A cover is wanted for the cord housing on the back of a training glove; it keeps fingers and sleeves out and carries no cord load. From the centre of the tube port in the rear wall (x to the fingers, z up), the walls below measure 21 mm over their outer faces at x 0, 66 at x 18 and 95 at x 47.5. M2 threads lie at (14.5, ±20), z 7.9, and (55.5, ±36), z 5.4. Screw heads inside reach z 10.4 at (39.5, ±16), and four bellows, 15.4 mm wide and 12.2 high, leave at the front: their middles start at (65.5, ±10.2), z -1.8, and (56.5, ±30), z -5. A window piece sits centred with its rear edge at x 2, z 13.1, rising 7 degrees forward: 26 long, 19 wide behind and 32 in front, with a skirt 3.2 mm inside its edge. Two 1.5 mm inlays, together about 30 × 12 mm, lie centred at x 54. The glove is used indoors, and 20 are made a year.

With no cord load to carry, the roof can be a thin arched shell: 2.8 mm over the housing and 1.8 mm in the visor that reaches out over the bellows. The arch clears the screw heads in the middle and comes down to the walls at the sides.

The window piece rests on a ledge 3 mm wide, with 0.2 mm of play round it, and its skirt drops into the opening. The two slits in the roof at its front corners end 0.4 mm below the ledge, which leaves about 0.8 mm of floor: at 1.5 mm they would break through the shell at their inner ends and leave a floor too thin to print beside that. A raised spine gives the inlays enough depth: their recesses are 2.3 mm deep, so they lie 0.8 mm below the surface, where they don't catch.

Four bosses of 6.5 mm stand on the threads, and 4.4 mm counterbores sink the screws' heads, which are 2 mm high. The roof slopes away at the front, so the two seats there leave only 1 mm under the heads: with 2 mm, the heads would stand up to 0.9 mm proud on their outer side, where a sleeve can catch. The front screws are M2 × 4 and the rear ones M2 × 6, so that each reaches 3 mm into its thread. The shell rises toward the middle, and bosses that ended at their seats would hang on by their outer half only. All four run on up into the shell round their counterbores, with about 1 mm of wall. The outer rims are rounded by 1 mm for skin and sleeves. A panel sunk by 1.8 mm lies on each cheek and leaves about 0.9 mm of wall. Double curvature and undercuts at 20 a year point to powder-printed PA12, painted.

CAD program (CadQuery, mm):

```python
"""Hand roof. The brief's datum, the centre of the tube port, lies at HAND_PORT here.
The hatch is the brief's window piece; WINDOW is the recess for an inlay."""

import cadquery as cq

SIDES = (-1, 1)
PLAY = 0.2  # between printed pieces
M2_CLEAR = 2.4
M2_COUNTERBORE = 4.4
BOSS_D = 6.5
HAND_PORT = (-76.5, 0, -8)
FLOOR_Z = -23
HAND_SIDE = [(HAND_PORT[0], 11.5, 3), (-58.5, 35.5, 65), (-29, 49, 18), (-21, 46.5, 0)]  # x, y, corner radius
ROOF_T, VISOR_T, ROOF_RIM, ROOF_ACROSS = 2.8, 1.8, 1, (0, 12, 24, 36, 52)
ROOF_ROWS = [
    (-84, (5.6, 4.4, 0.8, -4.6, -15)),
    (-64, (8.8, 7.7, 4, -1.6, -12)),
    (-44, (10.4, 9.3, 6, 0.6, -9.4)),
    (-24, (9.6, 8.6, 5.9, 1.4, -7.6)),
    (-4, (6.6, 5.8, 3.6, 0.2, -7.2)),
    (12, (3, 2.4, 0.6, -2, -8)),
]
VISOR_ROWS = [(-84, (3, 2.2, -1.6, -8, -20)), (12, (12.6, 11.9, 9, 3.6, -7))]
VISOR_EDGE = [(-10, 39, 6), (6.5, 17, 6)]
CHEEK_AT, CHEEK_TILT, CHEEK_DEPTH, CHEEK_R, CHEEK_BEVEL = (-42, 27, 4.4), (-25, -3), 1.8, 7, 1.2  # bevel: run to rise
CHEEK = [(-30, 20), (-13, 0), (3, -1), (9, 2.5), (32, 31), (-10, 50)]
SPINE_X, SPINE_TOP, SPINE_W, SPINE_FOOT_Z, SPINE_FOOT_W, SPINE_NOSE = (-47.5, -3), 13.6, 16, 7.6, 27, 7
WINDOW = [(-15, -6), (2.5, -6), (-5.5, 6), (-15, 6)]
WINDOW_MID = -22.5
WINDOW_DEPTH = 2.3
HATCH_AT = (-74.5, 0, 5.1)
HATCH_PITCH = -7
HATCH_L = 26
HATCH_W = (19, 32)
HATCH_H = 4.8
HATCH_LEDGE = 3
HATCH_SLIT = (1.4, 9, 0.4)  # the roof's gap at each front corner of the hatch: width, length, depth
ROOF_REAR, ROOF_FRONT = (-62, 20, 2.9, -0.1), (-21, 36, -1.6, -2.6)  # x, y, screw's seat, joint face
HATCH = cq.Plane(cq.Location(HATCH_AT, (0, 1, 0), HATCH_PITCH))


def outline(corners):
    """A closed wire through corners (x, y) or (x, y, radius)."""
    face = cq.Face.makeFromWires(cq.Wire.makePolygon([cq.Vector(*c[:2]) for c in corners], close=True))
    for x, y, radius in (c for c in corners if len(c) > 2 and c[2]):
        corner = min(face.Vertices(), key=lambda v: (v.Center() - cq.Vector(x, y)).Length)
        face = face.fillet2D(radius, [corner])
    return face.outerWire()


def rounded(corners, radius):
    return outline([(*c, radius) for c in corners])


def both_sides(half):
    """The corners of a plan that is symmetric about the x axis."""
    return [(x, -y, *r) for x, y, *r in half] + half[::-1]


def prism(wire, z0, z1):
    return cq.Workplane(obj=wire).toPending().extrude(z1 - z0).translate((0, 0, z0))


def under(rows, drop=0.0):
    """All that lies under an arched surface, lowered by drop. A row gives x and the heights at ROOF_ACROSS."""
    wires = []
    for x, heights in rows:
        arch = [cq.Vector(x, y, z - drop) for y, z in zip(ROOF_ACROSS, heights)]
        arch = [cq.Vector(x, -p.y, p.z) for p in arch[:0:-1]] + arch
        feet = [arch[-1], cq.Vector(x, arch[-1].y, 2 * FLOOR_Z), cq.Vector(x, arch[0].y, 2 * FLOOR_Z), arch[0]]
        edges = [cq.Edge.makeSpline(arch, parameters=[p.y for p in arch])]
        edges += [cq.Edge.makeLine(a, b) for a, b in zip(feet, feet[1:])]
        wires.append(cq.Wire.assembleEdges(edges))
    return cq.Solid.makeLoft(wires)


def hatch_prism(inset, z0, z1):
    corners = both_sides([(inset, HATCH_W[0] / 2 - inset), (HATCH_L - inset, HATCH_W[1] / 2 - inset)])
    return cq.Workplane(HATCH).workplane(offset=z0).polyline(corners).close().extrude(z1 - z0)


plan = prism(outline(both_sides([*HAND_SIDE, *VISOR_EDGE])), FLOOR_Z, 2 * SPINE_TOP)


def crown(rows):
    return plan.intersect(under(rows)).faces("%BSPLINE").edges().fillet(ROOF_RIM)


spine = (
    cq.Workplane(origin=(0, 0, SPINE_FOOT_Z))
    .polyline(both_sides([(SPINE_X[0], SPINE_FOOT_W / 2), (SPINE_X[1] + SPINE_NOSE, SPINE_FOOT_W / 2 - 2)]))
    .close()
    .workplane(offset=SPINE_TOP - SPINE_FOOT_Z)
    .polyline(both_sides([(SPINE_X[0] + 1, SPINE_W / 2), (SPINE_X[1], SPINE_W / 2)]))
    .close()
    .loft()
)
roof = (
    crown(ROOF_ROWS)
    .union(crown(VISOR_ROWS))
    .union(spine)
    .cut(under(ROOF_ROWS, ROOF_T))
    .cut(under(VISOR_ROWS, VISOR_T))
)

# cheeks: sunk, with a bevelled border
slope = (
    cq.Location(CHEEK_AT)
    * cq.Location((0, 0, 0), (1, 0, 0), CHEEK_TILT[0])
    * cq.Location((0, 0, 0), (0, 1, 0), CHEEK_TILT[1])
)
cheek = rounded(CHEEK, CHEEK_R)
borders = [cheek.offset2D(CHEEK_BEVEL * z)[0].moved(slope * cq.Location((0, 0, z))) for z in (-4, 2)]
sunk = cq.Workplane(obj=cq.Solid.makeLoft(borders)).cut(under(ROOF_ROWS, CHEEK_DEPTH))
roof = roof.cut(sunk).cut(sunk.mirror("XZ"))

for turn in (0, 180):
    window = prism(rounded(WINDOW, 0.8), SPINE_TOP - WINDOW_DEPTH, SPINE_TOP)
    roof = roof.cut(window.rotate((0, 0, 0), (0, 0, 1), turn).translate((WINDOW_MID, 0, 0)))

roof = roof.union(hatch_prism(0.5, -2, 0))  # the hatch's ledge
roof = roof.cut(hatch_prism(-PLAY, 0, 2 * HATCH_H)).cut(hatch_prism(HATCH_LEDGE, -HATCH_H, 0))
slits = (
    cq.Workplane(HATCH)
    .workplane(offset=-HATCH_SLIT[2])
    .pushPoints([(HATCH_L + HATCH_SLIT[0] / 2, s * (HATCH_W[1] - HATCH_SLIT[1]) / 2) for s in SIDES])
    .rect(*HATCH_SLIT[:2])
    .extrude(2 * HATCH_H)
)
roof = roof.cut(slits)

for x, y, seat, face in (ROOF_REAR, ROOF_FRONT):
    joint = cq.Workplane(origin=(0, 0, face)).pushPoints([(x, s * y) for s in SIDES])
    seats = cq.Workplane(origin=(0, 0, seat)).pushPoints([(x, s * y) for s in SIDES])
    bosses = joint.circle(BOSS_D / 2).extrude(SPINE_TOP, combine=False)
    joint = cq.Workplane(origin=(0, 0, face)).pushPoints([(x, s * y) for s in SIDES])
    reliefs = joint.circle(BOSS_D / 2 + 0.3).extrude(-3, combine=False)
    joint = cq.Workplane(origin=(0, 0, face)).pushPoints([(x, s * y) for s in SIDES])
    holes = joint.circle(M2_CLEAR / 2).extrude(seat - face, combine=False)
    counterbores = seats.circle(M2_COUNTERBORE / 2).extrude(SPINE_TOP, combine=False)
    for boss in bosses.vals():
        roof = roof.union(boss.intersect(under(ROOF_ROWS, ROOF_T / 2)))  # the boss runs on up into the shell
    roof = roof.cut(reliefs).cut(holes).cut(counterbores)

result = roof
```
